This cover closes the top and tail of a firefighting robot behind its engine cowl. Sizes are in mm from the point where the rear water pipe's axis meets the roof: x sideways, y aft, z up.

- Meet the cowl at (0, -189, 0) and (±218, -74, 0).
- Meet the side panels along (±218, -74 to 320, 0), (±290, 438, -62), (±440, 438, -191) and down to z -206. These joints stay closed for good.
- Pass a 220 flange on the axis. A ring round it takes six M5 on a 260 circle.
- Carry a control panel on the slope, with six M5. Its instruments fill 350 x 58 behind it.
- Carry two flashers at (±282, z -151), bodies 64 x 68, four M5 each on 84 x 52, and two 22 buttons at (±369, z -166).
- Clear a hose manifold, 305 wide with corners rounded to 12.7, that passes the tail up to z -89. The cover is lowered over it.
- Pass an M16 cable gland at y 180.
- Outdoors, wet. 40 a year.

Roof, slope and tail are three flat faces in a row, so I make them from one blank with two folds, of 28° and 62°. That leaves welds only where the cowl and side panels join. Mild steel of 3.04 mm welds easily to them and is painted afterwards. At 40 a year, laser and press brake need no tooling.

The manifold decides the tail's shape. Since the cover comes down from above, the opening must be a notch, open at the bottom: 316 wide, 5.6 clear on each side, with its top at z -85. Its sides and top run on and meet in corners of radius 5, which leaves at least 4 clear all round. Top corners cut off by 18 x 16 would come within 0.5 of the manifold's rounded corners, too little for a folded and welded cover. The flange passes a 226 hole, 3 clear all round, which the ring then covers.

The panel's instruments drop through one 370 x 70 window. The flashers get 66 x 70. Twenty 6.4 holes take pressed-in M5 nuts, because nobody can hold a loose nut behind the sheet once it is welded in. Buttons and gland have plain round holes.

The model, in FreeCAD:

```python
"""Rear shell. The origin is on the ground, on the robot's centre line; the brief's datum lies at (0, 610, 961)."""

import math
import FreeCAD as App
import Part
from FreeCAD import Vector

T_SHELL = 3.04
SEAM = 0.2  # root gap of a sheet corner, which is welded shut before coating; no bead is drawn
X, Y, Z = Vector(1, 0, 0), Vector(0, 1, 0), Vector(0, 0, 1)
SIDES = (1, -1)  # the robot's left, then its right


def at(point, z=Z, x=X):
    """A place: its z is the way that a screw's head, a shaft or a face looks."""
    return App.Placement(Vector(*point), App.Rotation(x, z.cross(x), z, "ZXY"))


def pos(x, y, z=0):
    return App.Placement(Vector(x, y, z), App.Rotation())


def spots(place, points, z=0):
    return [place * pos(u, v, z) for u, v in points]


def grid(du, dv, u=0, v=0):
    return [(u + i * du / 2, v + j * dv / 2) for i in SIDES for j in SIDES]


def ring(r, count, start=0):
    angles = [math.radians(start + 360 * k / count) for k in range(count)]
    return [(r * math.cos(a), r * math.sin(a)) for a in angles]


def symmetric(half):
    """A whole outline from its half on +x."""
    return [*half, *[(-p[0], *p[1:]) for p in reversed(half) if abs(p[0]) > 1e-9]]


def other_side(points):
    return [(-x, y, z) for x, y, z in points]


def drill(places, d, depth=24, above=1):
    tools = []
    for place in places:
        tool = Part.makeCylinder(d / 2, depth + above, Vector(0, 0, -depth))
        tool.Placement = place
        tools.append(tool)
    return tools


def cut_out(place, w, h, r, depth=8):
    """A rectangular opening with rounded corners, centred on its place."""
    tool = Part.makeBox(w, h, 2 * depth, Vector(-w / 2, -h / 2, -depth))
    tool = tool.makeFillet(r, [e for e in tool.Edges if e.BoundBox.ZLength > depth])
    tool.Placement = place
    return tool


def sides_of(points):
    return list(zip(points, points[1:] + points[:1]))


def normal_of(points):
    return sum((a.cross(b) for a, b in sides_of(points)), Vector()).normalize()


def inset(points, by):
    """The outline with each side moved inward by its own distance."""
    inward, out = [normal_of(points).cross(b - a).normalize() for a, b in sides_of(points)], []
    for k, p in enumerate(points):
        m, n, d, e = inward[k - 1], inward[k], by[k - 1], by[k]
        c = m.dot(n)
        out.append(p + (m * (d - e * c) + n * (e - d * c)) * (1 / (1 - c * c)))
    return out


def polygon_face(points):
    return Part.Face(Part.makePolygon(points + points[:1]))


def folded(t, facets, folds, inside):
    """Sheet metal. facets: the outer faces by name; folds: (face, flange) pairs from the base out; inside: a point behind the base.
    Where two facets meet without a fold, both are set back to a corner seam. All corners are convex."""
    r = round(t * 1.3, 1)  # inside radius of the bends
    faces = {name: [Vector(*p) for p in points] for name, points in facets.items()}

    def shared(a, b):
        """The side that two facets share, its number in each, and whether it runs the same way in both."""
        for i, (p, q) in enumerate(sides_of(faces[a])):
            for j, (u, v) in enumerate(sides_of(faces[b])):
                if min((p - u).Length + (q - v).Length, (p - v).Length + (q - u).Length) < 1e-3:
                    yield i, j, (p - u).Length < 1e-3

    def corner(a, i, b, j):
        """The angle in radians through which the sheet turns from one facet to the other."""
        (p, q), (u, v) = sides_of(faces[a])[i], sides_of(faces[b])[j]
        m, n = normal_of(faces[a]).cross(q - p), normal_of(faces[b]).cross(v - u)
        return math.pi - m.getAngle(n)

    base = folds[0][0]
    if normal_of(faces[base]).dot(Vector(*inside) - faces[base][0]) > 0:
        faces[base].reverse()
    for face, flange in folds:
        if next(shared(face, flange))[2]:
            faces[flange].reverse()
    flats, solids = {}, []
    for name in [base, *(flange for _, flange in folds)]:
        back = [0] * len(faces[name])
        for other in faces:
            if other == name:
                continue
            for i, j, _ in shared(name, other):
                bent = (name, other) in folds or (other, name) in folds
                back[i] = (t + r * bent) * math.tan(corner(name, i, other, j) / 2) + SEAM / 2 * (not bent)
        flats[name] = inset(faces[name], back)
        solids.append(polygon_face(flats[name]).extrude(normal_of(faces[name]) * -t))
    for face, flange in folds:
        i, j, _ = next(shared(face, flange))
        (p, q), (u, v), n = sides_of(flats[face])[i], sides_of(flats[flange])[j], normal_of(faces[face])
        way = (q - p).normalize()
        a, b = p + way * max(0, (v - p).dot(way)), q + way * min(0, (u - q).dot(way))
        section = polygon_face([a, b, b - n * t, a - n * t])
        solids.append(section.revolve(a - n * (r + t), way, math.degrees(corner(face, i, flange, j))))
    return solids[0].multiFuse(solids[1:], 1e-5)


NUT_HOLE = {5: 6.4}  # self-clinching nuts
RAKE, DECK_DROP = 5, 23  # deck, fenders and front monitor lean nose-down on a level chassis


def level(height, y):
    """How high a height of the raked frame is above the floor at y."""
    return height / math.cos(math.radians(RAKE)) + y * math.tan(math.radians(RAKE)) - DECK_DROP


def between(a, b, f):
    return tuple(u + (v - u) * f for u, v in zip(a, b))


SHELL_X = 440  # half width
HULL_TAIL_Y, TAIL_Y = 976, 1048
ROOF_Z = 961
RIM = 690
DECK_Z = 835
MIDDLE = (0, 0, 600)  # a point inside the body
ROOF_X, FLANK_SLOPE, FLANK_Z = 218, 0.86, 770.08  # the flanks fall from the roof's edge to the side walls
flank = lambda y, z: (ROOF_X + (ROOF_Z - z) / FLANK_SLOPE, y, z)
COWL_TIP, COWL_FOOT, COWL_TOP = (0, -362, level(DECK_Z, -362)), flank(-27, level(DECK_Z, -27)), flank(536, ROOF_Z)
COWL_UP = normal_of([Vector(*p) for p in (COWL_TIP, COWL_FOOT, COWL_TOP)])
RIDGE_TOP = (0, COWL_TIP[1] - (ROOF_Z - COWL_TIP[2]) * COWL_UP.z / COWL_UP.y, ROOF_Z)
ROOF_REAR, TAIL_TOP, FLANK_REAR, TAIL_FOOT = flank(930, ROOF_Z), flank(TAIL_Y, 899), flank(TAIL_Y, FLANK_Z), (SHELL_X, TAIL_Y, 755)
SHELL = {
    "roof": symmetric([RIDGE_TOP, COWL_TOP, ROOF_REAR]),
    "console": symmetric([ROOF_REAR, TAIL_TOP]),
    "tail": symmetric([TAIL_TOP, FLANK_REAR, TAIL_FOOT]),
    "cowl": [COWL_TIP, COWL_FOOT, COWL_TOP, RIDGE_TOP],
    "flank": [FLANK_REAR, TAIL_TOP, ROOF_REAR, COWL_TOP, COWL_FOOT],
    "wall": [(SHELL_X, HULL_TAIL_Y, level(RIM, 400)), TAIL_FOOT, FLANK_REAR],
}
SHELL.update({name + " right": other_side(SHELL[name]) for name in ("cowl", "flank", "wall")})
CONSOLE = at((0, *between(ROOF_REAR, TAIL_TOP, 0.5)[1:]), Vector(0, ROOF_Z - TAIL_TOP[2], TAIL_Y - ROOF_REAR[1]).normalize(), X * -1)
SHELL_TAIL = at((0, TAIL_Y, 0), Y, X * -1)
REAR_MONITOR_Y = 610
COLLAR = pos(0, REAR_MONITOR_Y, ROOF_Z)
COLLAR_SCREWS = ring(130, 6)
FLASHERS, FLASHER_SCREWS = spots(SHELL_TAIL, [(-282, 810), (282, 810)]), grid(84, 52)
BUTTON_PLACES = spots(SHELL_TAIL, [(-369, 795), (369, 795)])
PANEL_SCREWS = symmetric([(0, 46), (196, 42), (242, -42), (0, -46)])
REAR_SHELL_SCREWS = spots(COLLAR, COLLAR_SCREWS) + spots(CONSOLE, PANEL_SCREWS)
for flasher in FLASHERS:
    REAR_SHELL_SCREWS += spots(flasher, FLASHER_SCREWS)
REAR_LEAD = (0, 790)


def make_rear_shell():
    shell = folded(T_SHELL, SHELL, [("roof", "console"), ("console", "tail")], MIDDLE)
    tools = drill([COLLAR], 226)
    tools += drill(REAR_SHELL_SCREWS, NUT_HOLE[5], 5)
    tools.append(cut_out(CONSOLE, 370, 70, 8, 5))
    tools.append(cut_out(SHELL_TAIL * pos(0, 808), 316, 136, 5, 5))  # the manifold's notch: its top at 876, and open at the tail's lower edge
    for place in FLASHERS:
        tools.append(cut_out(place, 66, 70, 8, 5))
    tools += drill(BUTTON_PLACES, 22.3, 5)
    tools += drill([pos(*REAR_LEAD, ROOF_Z)], 16.5)
    return shell.cut(tools).removeSplitter()


result = make_rear_shell()
Part.show(result)
```
